A small lift carries a scale and a motor up to a turntable. The column guides it. Datum: the deck it stands on (z = 0), the middle of the rail (x = 0), and the face that carries the rail (y = 0, rearward positive).
- MGN15 rail, M3 screws from the front at z 84, 124 and 164
- Motor shelf in front, with M4 threads in its rear edge at x ±25, z 67
- Behind, the edge of a fixed plate at y 10, with M4 threads at x ±9, z 204; an upper stop in front shares these screws
- M8 x 1 limit switches, pointing forward, at (-24, 79) and (24, 190)
- M5 screws come up through the deck at x ±20, y 5
- The lead screw runs at y -41 and thrusts with up to 300 N
- 30 a year, dry

Between rail and fixed plate there is room for exactly 10 mm, so the column is a flat bar of that thickness: aluminium plate, laser-cut, drilled, tapped and anodised.

It is 64 wide, which leaves 4 of metal outside the switch threads, and 211 high, so it stands 7 above the upper screws. Held at the deck and at the fixed plate, it cannot nod as a free post would.

The thrust bends it with 300 N x 46 mm = 13.8 N m, measured to the middle of the plate. At the two shelf holes 55 x 10²/6 = 917 mm³ is left, so the stress is 15 MPa.

Rail and switches screw into threads in the column. Shelf and stop need 4.5 clearance holes, because their threads lie in the neighbours. Two M5 threads, 13 deep, in the lower edge take the deck screws, with 2.5 of metal on either side.

The model, in OpenSCAD:

```openscad
// Lift column.

$fn = 96;
eps = 0.01;

M4_CLEAR = 4.5;
M5_PITCH = 0.8;

UPPER_Z = 1350;
PILLAR = 200;
PEDESTAL_Z = UPPER_Z + PILLAR;
PEDESTAL_THICK = 8;
SLEW_Z = PEDESTAL_Z + PEDESTAL_THICK;
GATE_OPENS = 4;
PLATFORM_Z = 1542;
LIFT_DOWN = 76;
COLUMN_THICK = 10;
COLUMN_X = 32;
COLUMN_FOOT_SCREW_X = 20;
BLOCK_LENGTH = 42;
BLOCK_Z = PLATFORM_Z - 31;
BRACKET_HIGH = 45;
RAIL_Z = [BLOCK_Z - BLOCK_LENGTH / 2 - LIFT_DOWN - 2, BLOCK_Z + BLOCK_LENGTH / 2 + GATE_OPENS];
RAIL_HOLES = [for (k = [-1, 0, 1]) [0, (RAIL_Z[0] + RAIL_Z[1]) / 2 + k * 40]];
MOTOR_SHELF = 8;
MOTOR_SHELF_SCREW_X = 25;
LIFT_MOTOR_Z = PLATFORM_Z - BRACKET_HIGH - LIFT_DOWN - MOTOR_SHELF;
STOP_SCREWS = [for (i = [-1, 1]) [i * 9, PEDESTAL_Z + PEDESTAL_THICK / 2]];
LIFT_SWITCHES = [[-24, LIFT_MOTOR_Z + 16], [24, PLATFORM_Z - 2]];
MOTOR_SHELF_SCREWS = [for (i = [-1, 1]) [i * MOTOR_SHELF_SCREW_X, LIFT_MOTOR_Z + MOTOR_SHELF / 2]];

// The plate, with its edges along y rounded.
module plate(high, r) {
    translate([0, COLUMN_THICK, 0])
        rotate([90, 0, 0])
            linear_extrude(COLUMN_THICK)
                offset(r = r) offset(delta = -r)
                    translate([-COLUMN_X, 0]) square([2 * COLUMN_X, high]);
}

// Holes through the plate, at [x, z] points.
module holes(d, points) {
    for (p = points)
        translate([p[0], -eps, p[1] - UPPER_Z])
            rotate([-90, 0, 0])
                cylinder(d = d, h = COLUMN_THICK + 2 * eps);
}

// A blind thread, drilled three pitches deeper.
module tapped(d, pitch, depth) {
    core = (d - pitch) / 2;
    deep = depth + 3 * pitch;
    rotate_extrude()
        polygon([
            [0, -eps], [d / 2, -eps], [d / 2, depth],
            [core, depth], [core, deep], [0, deep + 0.6 * core]
        ]);
}

difference() {
    plate(SLEW_Z + 3 - UPPER_Z, r = 1);
    holes(3, RAIL_HOLES);
    holes(M4_CLEAR, concat(MOTOR_SHELF_SCREWS, STOP_SCREWS));
    holes(8, LIFT_SWITCHES);  // M8 x 1 for the limit switches
    for (i = [-1, 1])
        translate([i * COLUMN_FOOT_SCREW_X, COLUMN_THICK / 2, 0])
            tapped(5, M5_PITCH, 13);
}
```
